This is the lower of two hub plates in a six-rotor spraying drone, used wet; 300 a year. Positions are in mm from its centre. Each arm root, at 0, 60 ... 300°, has four M4 screws at radii 120 and 156, 11 either side of its axis, and a 6 mm dowel at radius 120 that pulls outwards with 2.8 kN. Leg sockets at (±127, ±63) take three M4 screws each on an 18 mm circle, one outboard. Four pillars at (±87, ±50) take M3 screws from below. M3 screws that end in this plate hold a circuit board, at six places on radius 73 from 30°, and two hose manifolds at (±104, ±24). Two 3 mm webs have 16 mm tabs at (±22, ±145). Leads need 30 mm grommet holes at (0, ±112) and a 7 mm hole at (−128, 63).

The arm dowels decide the thickness. In 3 mm of 6061-T6, 2.8 kN on a 6 mm dowel bears with 2,800/(6 × 3) = 156 MPa. A 2 mm plate would see 233 MPa, with almost nothing left below the 240 MPa proof stress.

The part is flat and full of holes, so I laser-cut it from sheet, with no tooling. The laser leaves out the six dowel holes. They are then drilled and reamed to 6.05 mm on a mill, in one clamping, because they share out the arms' moments and must lie true to one another; a reamer alone would follow a laser-cut hole, wherever it lay.

The outline follows the arms: six main edges, each 164 mm from the centre, which is 8 mm beyond the centres of the outermost screws. Corners are rounded to 6 mm. Screws that pass through get clearance holes, 4.5 mm for M4 and 3.4 mm for M3. Those for board and manifolds are tapped M3 in the plate itself; 3 mm gives six turns, enough for such light parts, and saves loose nuts. The web slots are 16.4 × 3.3 mm, so the tabs drop in.

The model, in build123d:

```python
"""Lower plate."""

import math
from build123d import *

ARM_Z = 610
ARM_ANGLES = [0, 60, 120, 180, 240, 300]
CLEAR = {3: 3.4, 4: 4.5, 5: 5.5}  # ISO 273 medium
PLATE_T = 3
DECK_GAP = 50
LOWER_Z = ARM_Z - DECK_GAP / 2 - PLATE_T
PLATE_QUARTER = [(164, 34), (117, 122), (55, 158), (36, 152)]
STANDOFFS = [(sx * 87, sy * 50) for sx in (1, -1) for sy in (1, -1)]
WEB_Y = 145
WEB_TAB_X = 22
WEB_TAB_W = 16
GROMMET_Y = 112
GROMMET_D = 30
BOARD_HOLE_R = 73
BOARD_HOLES = [(BOARD_HOLE_R * math.cos(math.radians(a + 30)), BOARD_HOLE_R * math.sin(math.radians(a + 30))) for a in ARM_ANGLES]
MANIFOLD_X, MANIFOLD_SCREW_Y = 104, 24
ROOT_R = 178  # outer face of the root's flange
ROOT_SCREWS = [(x, y) for x in (-58, -22) for y in (-11, 11)]
ROOT_DOWEL_X = ROOT_SCREWS[0][0]
ROOT_DOWEL_D = 6
PLATE_DOWEL_BORE = ROOT_DOWEL_D + 0.05
LEG_LEAN = 19
LEG_Y = 63
SKID_X = 320
SLEEVE_D = 42
SKID_Z = SLEEVE_D / 2
SIN, COS = math.sin(math.radians(LEG_LEAN)), math.cos(math.radians(LEG_LEAN))
LEG_SPAN = (LOWER_Z - SKID_Z) / COS
SOCKET_SCREWS = [(9, 0), (-4.5, 7.8), (-4.5, -7.8)]
SOCKET_X = SKID_X - LEG_SPAN * SIN
COMPASS_LEG = 2
WAY_X = 1
WAY_D = 7
CUT = Mode.SUBTRACT
BOTH = (1, -1)
ARMS = [Pos(0, 0, ARM_Z) * Rot(0, 0, a) for a in ARM_ANGLES]
ROOTS = [arm * Pos(ROOT_R, 0, 0) for arm in ARMS]
SIDES = [Rot(0, 0, 0), Rot(0, 0, 180)]
SOCKET_TOPS = [side * Pos(SOCKET_X, y, LOWER_Z) for side in SIDES for y in (-LEG_Y, LEG_Y)]
LEAD_WAY = SOCKET_TOPS[COMPASS_LEG] * Pos(WAY_X, 0, 0)


def in_plan(place, x, y):
    point = (place * Pos(x, y, 0)).position
    return point.X, point.Y


ROOT_HOLES = [in_plan(root, x, y) for root in ROOTS for x, y in ROOT_SCREWS]
DOWEL_HOLES = [in_plan(root, ROOT_DOWEL_X, 0) for root in ROOTS]
SOCKET_HOLES = [in_plan(top, x, y) for top in SOCKET_TOPS for x, y in SOCKET_SCREWS]
MANIFOLD_HOLES = [(sx * MANIFOLD_X, sy * MANIFOLD_SCREW_Y) for sx in BOTH for sy in BOTH]


def plate_outline():
    """Both centre plates: outline, holes for the roots and standoffs, slots for the webs."""
    half = PLATE_QUARTER + [(-x, y) for x, y in reversed(PLATE_QUARTER)]
    with BuildSketch() as sketch:
        Polygon(*half, *[(-x, -y) for x, y in half], align=None)
        fillet(sketch.vertices(), 6)
        with Locations(*ROOT_HOLES):
            Circle(CLEAR[4] / 2, mode=CUT)
        with Locations(*DOWEL_HOLES):
            Circle(PLATE_DOWEL_BORE / 2, mode=CUT)
        with Locations(*STANDOFFS):
            Circle(CLEAR[3] / 2, mode=CUT)
        with GridLocations(2 * WEB_TAB_X, 2 * WEB_Y, 2, 2):
            Rectangle(WEB_TAB_W + 0.4, PLATE_T + 0.3, mode=CUT)
    return sketch.sketch


with BuildPart() as plate:
    extrude(plate_outline(), PLATE_T)
    with Locations(*SOCKET_HOLES):
        Hole(CLEAR[4] / 2)
    with Locations(*BOARD_HOLES, *MANIFOLD_HOLES):
        Hole(3 / 2)  # M3
    with Locations((0, GROMMET_Y), (0, -GROMMET_Y)):
        Hole(GROMMET_D / 2)
    with Locations(in_plan(LEAD_WAY, 0, 0)):
        Hole(WAY_D / 2)

result = plate.part
```
